**Shaft for a direct-drive propeller motor, 1,600 a year**

Heights are from the underside of the lower bearing.
- Two ball bearings, 15 mm bore and 9 mm wide, stand at 0 and 23 mm. Their inner rings turn with the shaft. A 14 mm long spacer stands between these rings, and a 4 mm one between the upper ring and the bell.
- The aluminium rotor bell has a 15 mm bore from 36 to 45 mm.
- The propeller hub lies on the bell and must be centred by the shaft; its hole is 21 mm wide and 9 mm deep.
- A washer with a 6.4 mm hole supports the lower inner ring from beneath.

The propeller pulls upward with up to 360 N at 2700 rpm. Torque goes straight from bell to hub. The bell must not be able to creep off the shaft. Spray mist reaches the motor.

The pull is upward, so the shaft is a headed pin hung from the lower bearing. A head 20.96 mm wide and 3 mm high lies on top of the bell. The bell lifts against it, and the press fit isn't asked to hold the thrust. The same head centres the hub in its 21 mm hole.

Below it, a 15.04 mm seat is pressed into the bell, and a 15.006 mm journal takes both bearings. The foot ends 0.3 mm above the lower ring's underside, so the washer bears on the ring and not on the shaft. An M6 thread, 14 mm deep, holds the washer's screw.

All diameters are turned in one chucking from bar, which keeps head, seat and journal on one axis; the propeller's balance depends on that. The bar is stainless 420, bought quenched and tempered to about 250 HB. In that state it is harder than the common free-turning grades, suits a bearing journal and can still be turned; annealed, it would be no better than they are. It is passivated against the mist.

The model, in CadQuery:

```python
"""Motor shaft. z = 0 lies 42 mm below the underside of the lower bearing."""

import cadquery as cq

PITCH = {2.5: 0.45, 3: 0.5, 4: 0.7, 5: 0.8, 6: 1, 8: 1.25}
BEARING_BORE = 15
BEARINGS_Z = (42, 65)
BELL_UNDER = 78
BELL_TOP = 87
SHAFT_HEAD_D, SHAFT_HEAD_T = 21, 3


def shaft_profile():
    """From its foot: the bearings' journal, the bell's press seat, the head that centres the hub."""
    r, foot, head, top = BEARING_BORE / 2, BEARINGS_Z[0] + 0.3, SHAFT_HEAD_D / 2 - 0.02, BELL_TOP + SHAFT_HEAD_T
    return [
        (r - 0.5, foot),
        (r + 0.003, foot + 0.5),
        (r + 0.003, BELL_UNDER),
        (r + 0.02, BELL_UNDER + 0.5),
        (r + 0.02, BELL_TOP),
        (head, BELL_TOP),
        (head, top - 0.5),
        (head - 0.5, top),
    ]


def shaft_hole():
    d, depth, past = 6, 14, 3
    foot = cq.Workplane("XY", origin=(0, 0, shaft_profile()[0][1]))
    thread = foot.circle(d / 2).extrude(depth)
    core = foot.circle((d - PITCH[d]) / 2).extrude(depth + past)
    return thread.union(core)


profile = shaft_profile()
result = (
    cq.Workplane("XZ")
    .polyline([(0, profile[0][1]), *profile, (0, profile[-1][1])])
    .close()
    .revolve(360, (0, 0, 0), (0, 1, 0))
    .cut(shaft_hole())
)
```
